- Double gear, free on a fixed Ø1.2 mm steel pin: takes the motor pinion's drive and passes it on slower.
- Datum: wheel's underside, on the pin's axis.
- Driver: brass, 8 teeth, module 0.3, shift +0.35, 7.3 mm away, z −0.3 to 1.5. Reduction 5.1:1.
- Driven: 34 teeth, module 0.35, shift −0.7, also 7.3 mm away, z 1.6 to 3.6. Reduction 4.25:1.
- It rests on a fixed boss, Ø2.7 mm, whose top is at z 0.25; another gear's foot stands on it at z 3.65.
- Walls stand 6.5 mm from the axis.
- 3,500 rpm; 10 mN m at stall.
- Greased, damp air, −5 to 50 °C. 100,000 a year.

Speed is high and load low here, and the small teeth cannot afford to grow in damp air. That points to acetal. It is moulded with both sets of teeth and the bore in the same half of the tool, so they run true to each other.

The ratios ask for 41 teeth below and 8 above. The wheel is 12.5 mm across and 1 mm thick, which leaves 0.6 mm under the next wheel. The small pinion is the stressed one: 10 / 1.4 = 7 N on a 2 mm face is about 30 MPa, half of what acetal bears. A profile shift of +0.45 keeps its root thick, with 0.5 mm left round the bore.

The bore is 1.23 mm, for 0.03 mm of running play. A shallow recess drops over the boss and centres the gear before the pin goes in, and a lead-in at the top takes the pin.

CAD program (CadQuery, mm):

```python
"""First gear."""

import math
import cadquery as cq

MESH_1 = 0.3, (8, 0.35, 1, 0), (41, -0.6, 0.98, 0.22)
MESH_2 = 0.35, (8, 0.45, 1.1, -0.24), (34, -0.7, 1.05, 0.3)
PRESSURE_ANGLE = 20
WHEEL_GAP = 0.6
GEAR_BORE = 1.23
PILOT_BOSS_D = 2.7
NEST_H = 0.25
NEST_PLAY = 0.15
GEAR_1_Z, GEAR_1_FACE = 16.6, 1
GEAR_2_Z, GEAR_2_FACE = GEAR_1_Z + GEAR_1_FACE + WHEEL_GAP, 2
OUTPUT_Z = GEAR_2_Z + GEAR_2_FACE + WHEEL_GAP
GEAR_3_Z = OUTPUT_Z
FOOT_H = 0.55
GEAR_1_H = GEAR_3_Z - FOOT_H - GEAR_1_Z


def polar(radius, angle):
    return radius * math.cos(math.radians(angle)), radius * math.sin(math.radians(angle))


def spur(module, gear):
    """Involute teeth with round roots, the first one on +x."""
    count, shift, addendum, thinning = gear
    alpha = math.radians(PRESSURE_ANGLE)
    pitch = module * count / 2
    base, tip, root = pitch * math.cos(alpha), pitch + module * (shift + addendum), pitch + module * (shift - 1.25)
    start = max(base, root + module / 4)
    low, high = (math.sqrt(r ** 2 - base ** 2) for r in (start, tip))
    flank = [math.hypot(base, low + (high - low) * k / 4) for k in range(5)]

    def half(radius):
        roll = math.acos(min(base / radius, 1))
        return math.degrees((math.pi / 2 + 2 * shift * math.tan(alpha) - thinning) / count + math.tan(alpha) - alpha - math.tan(roll) + roll)

    step = 360 / count
    teeth = cq.Workplane("XY").moveTo(*polar(start, -half(start)))
    for at in (k * step for k in range(count)):
        rise = [polar(r, at - half(r)) for r in flank]
        fall = [polar(r, at + half(r)) for r in reversed(flank)]
        teeth = (
            teeth.threePointArc(rise[1], rise[2])
            .threePointArc(rise[3], rise[4])
            .threePointArc(polar(tip, at), fall[0])
            .threePointArc(fall[1], fall[2])
            .threePointArc(fall[3], fall[4])
            .threePointArc(polar(root, at + step / 2), polar(start, at + step - half(start)))
        )
    return teeth.close()


gear = spur(MESH_1[0], MESH_1[2]).extrude(GEAR_1_FACE)
gear = gear.union(spur(MESH_2[0], MESH_2[1]).extrude(GEAR_1_H))

# a nest drops over the deck's boss, and a lead-in takes the pin from above
nest = cq.Workplane("XY").circle((PILOT_BOSS_D + NEST_PLAY) / 2).extrude(NEST_H)
gear = (
    gear.cut(nest)
    .faces(">Z")
    .workplane(origin=(0, 0, GEAR_1_H))
    .cskHole(GEAR_BORE, GEAR_BORE + 2 * 0.15, 60)
)

result = gear
```
